Through this door in the right flank of a cleaning robot, operators change a 230 mm disc brush without tools. It turns 60° on an upright 6 mm pin, which can be drawn out. From the pin's axis, forward, outward and up from the floor, in mm: the brush is centred 97 ahead and slides out along the floor, its rim 36 high, its 160 mm dam 49. The pin is held at a washer 110.8 up and at the chassis' underside, 185 up. A steel flange to latch on faces outward 4.5 inboard, 135 ahead, between 159 and 180 up. The fixed panel leaves an opening that ends 22 behind the axis and 292 up; a bumper begins 221 ahead. The door must continue that panel's face, which lies 14 outboard at 46 up, leans in by 1.2°, and falls in by 14 over its front 67. It gets knocked and splashed. Output is 1,000 a year.

A skin that matches its neighbour and carries hinge lugs inside is a job for injection moulding. ABS takes knocks and paint. The wall is 3 mm.

The door is 234 mm long and centred on the brush. Open at 60° it leaves about 180 mm, enough for the brush's dam; the lower rim slides out under the door's edge, 46 mm up. It is 244 mm high and, when shut, keeps 2 mm from the fixed panel. As it turns, though, its rear edge passes the panel's edge with only 0.2 mm at the foot, less than the 0.3 mm of play on the pin, so the door as drawn will rub. Before the mould is made, the outer corner of the rear edge must get a 1.5 mm chamfer, which leaves 1 mm.

Two lugs, 3.6 mm thick, lie just above the washer and just below the chassis. These hold the door's height, so it needs no other hinge part. Their 6.3 mm hole is drilled through both in one go: moulded holes would need a slide and might not line up.

A hollow boss brings a 12 mm magnet up to the steel flange. It shuts the door without a catch that could break or clog. In the front edge, 138 mm above the floor, a notch of 10 mm radius gives a finger its hold.

The model, in CadQuery:

```python
"""Right door. x points to the robot's rear, y to its right, and z up from the floor; the pin's axis stands at x = -115, y = 236."""

import math
import cadquery as cq

WALL = 3  # moulded covers
LEAN = 1.2  # body and covers narrow upward by this angle
SKIRT_Z = 46
COVER_HALF = 250
COVER_FRONT, COVER_BACK_Y = -329, 185
NOSE_BAND = 67
NOSE_DROP = 14
DOOR_REAR, DOOR_TOP, DOOR_R = -95, 290, 15
FINGER_Z, FINGER_R = 138, 10  # the notch in the door's front edge
DOOR_PIVOT = (-115, 236)
DOOR_HOLE = 6.3
DOOR_LUGS = (112.7, 182.5)
DOOR_MAGNET = (-250, 170)
PLATE = 4
BEND_R = {PLATE: 5}
CHASSIS_HALF = 222.5
MAGNET = (12, 3)


def tan(angle):
    return math.tan(math.radians(angle))


def cover_half(z, inset=0.0):
    return COVER_HALF - inset - (z - SKIRT_Z) * tan(LEAN)


def cover_wall(height=300):
    """The leaning wall of the cover, bevelled along the front edge."""
    crease, y = COVER_FRONT + NOSE_BAND, cover_half(0)
    nose = (COVER_FRONT - NOSE_BAND, y - 2 * NOSE_DROP)
    section = cq.Wire.makePolygon(
        [
            cq.Vector(*nose, 0),
            cq.Vector(crease, y, 0),
            cq.Vector(0, y, 0),
            cq.Vector(0, y - WALL, 0),
            cq.Vector(crease, y - WALL, 0),
            cq.Vector(nose[0], nose[1] - WALL, 0),
        ],
        close=True,
    )
    lean = cq.Vector(0, cover_half(height) - y, height)
    return cq.Workplane(obj=cq.Solid.extrudeLinear(section, [], lean))


def side_panel():
    """The part of the cover's wall that lies within the door's outline in x and z."""
    outline = (
        cq.Workplane("XY", origin=(COVER_FRONT, COVER_BACK_Y, SKIRT_Z))
        .box(DOOR_REAR - COVER_FRONT, 80, DOOR_TOP - SKIRT_Z, centered=False)
        .edges("<X and <Z").fillet(3)
        .edges(">X and >Z").fillet(DOOR_R)
    )
    finger = (
        cq.Workplane("XZ", origin=(COVER_FRONT, COVER_BACK_Y, FINGER_Z))
        .circle(FINGER_R)
        .extrude(-80)
    )
    return cover_wall().intersect(outline.cut(finger))


def magnet_boss(x, z, draft=1.0):
    """It brings a magnet up to a flange of the chassis."""
    height = cover_half(z, 2) - CHASSIS_HALF - BEND_R[PLATE] - PLATE
    pocket_r, pocket_depth = (MAGNET[0] + 0.1) / 2, MAGNET[1]
    return (
        cq.Workplane("XY", origin=(x, cover_half(z, 2), z))
        .polyline([
            (0, 0),
            (16 / 2, 0),
            (16 / 2 - height * tan(draft), -height),
            (pocket_r, -height),
            (pocket_r, pocket_depth - height),
            (9 / 2 - pocket_depth * tan(draft), pocket_depth - height),
            (9 / 2 - (height - 1) * tan(draft), -1),
            (0, -1),
        ])
        .close()
        .revolve(360, (0, 0), (0, 1))
    )


def make_right_door():
    door = side_panel()
    for z in DOOR_LUGS:
        lug = (
            cq.Workplane("XZ", origin=(DOOR_PIVOT[0], cover_half(z, 2), z))
            .rect(17, 3.6)
            .extrude(cover_half(z, 2) - DOOR_PIVOT[1] + 8, taper=0.6)
        )
        door = door.union(lug)
    door = door.union(magnet_boss(*DOOR_MAGNET))
    pin = (
        cq.Workplane("XY", origin=(*DOOR_PIVOT, DOOR_LUGS[0] - 5))
        .circle(DOOR_HOLE / 2)
        .extrude(DOOR_LUGS[1] - DOOR_LUGS[0] + 10)
    )
    return door.cut(pin)


result = make_right_door()
```
